Fitters step on the front wheel covers of a workshop crane to reach its boom. Each cover needs a non-slip surface.

- The cover's flat top is 5 mm steel, 215 mm wide between two side plates and 172 mm long. The side plates stand 7 mm above it; the tread must stay below their edges.
- Four M5 threads in the cover lie at ±94 mm across and ±74 mm along from the middle of the flat. The button-head screws are 9.5 mm across.
- It carries a person of 100 kg, and the steel supports it from below.
- Shoes may be wet or oily and come from any direction.
- The surface gets scraped, and must not rust where it is worn.
- 40 a year.

The steel below carries the weight, so this plate only has to grip and last. I choose 2 mm aluminium 5052-H32: it doesn't rust when scraped, and it is soft enough to emboss.

At 40 a year a special tool for the whole plate won't pay. A turret press punches the outline and holes and raises one small bar at a time with a standard kind of tool.

- The plate is 210 × 170 mm, which leaves 2.5 mm at each side plate.
- The bars are 20 × 3 mm on top and 1.2 mm high. The total of 3.2 mm stays below the 7 mm edges.
- Neighbouring bars lie crosswise at 45°, so a shoe meets an edge whichever way it slides.
- The bars stand on a 27 mm grid of 7 by 6, without the four corners. At two corners a bar would run under the screw head; leaving out all four keeps the pattern even.
- The 5.5 mm holes give the M5 screws some play.

The model, in build123d:

```python
"""Tread plate."""

from build123d import *

CLEAR = {3: 3.4, 4: 4.5, 5: 5.5, 6: 6.6, 8: 9, 10: 11, 12: 13.5, 16: 18, 20: 22}
TREAD = (210, 170)
TREAD_T = 2
TREAD_BUMP, TREAD_PITCH, TREAD_COUNT, TREAD_SCREW = (20, 3, 1.2), 27, (7, 6), (94, 74)
LOW = (Align.CENTER, Align.CENTER, Align.MIN)


def four(x, y):
    return [(x, y), (-x, y), (-x, -y), (x, -y)]


def drill(d, places, depth=None):
    with Locations(*places):
        Hole(d / 2, depth)


def tread_bumps():
    """(x, y, angle) of the raised bars, less those at the screws."""
    across, along = TREAD_COUNT
    grid = [(i, j) for i in range(across) for j in range(along) if not (i in (0, across - 1) and j in (0, along - 1))]
    return [((i - (across - 1) / 2) * TREAD_PITCH, (j - (along - 1) / 2) * TREAD_PITCH, 45 if (i + j) % 2 else 135) for i, j in grid]


length, width, height = TREAD_BUMP
with BuildPart() as bump:
    with BuildSketch():
        SlotOverall(length + 2 * height, width + 2 * height)
    extrude(amount=height, taper=45)
with BuildPart() as tread:
    Box(*TREAD, TREAD_T, align=LOW)
    for level, mode in ((TREAD_T, Mode.ADD), (0, Mode.SUBTRACT)):
        with Locations(*(Pos(x, y, level) * Rot(0, 0, angle) for x, y, angle in tread_bumps())):
            add(bump.part, mode=mode)
    drill(CLEAR[5], four(*TREAD_SCREW))

result = tread.part
```
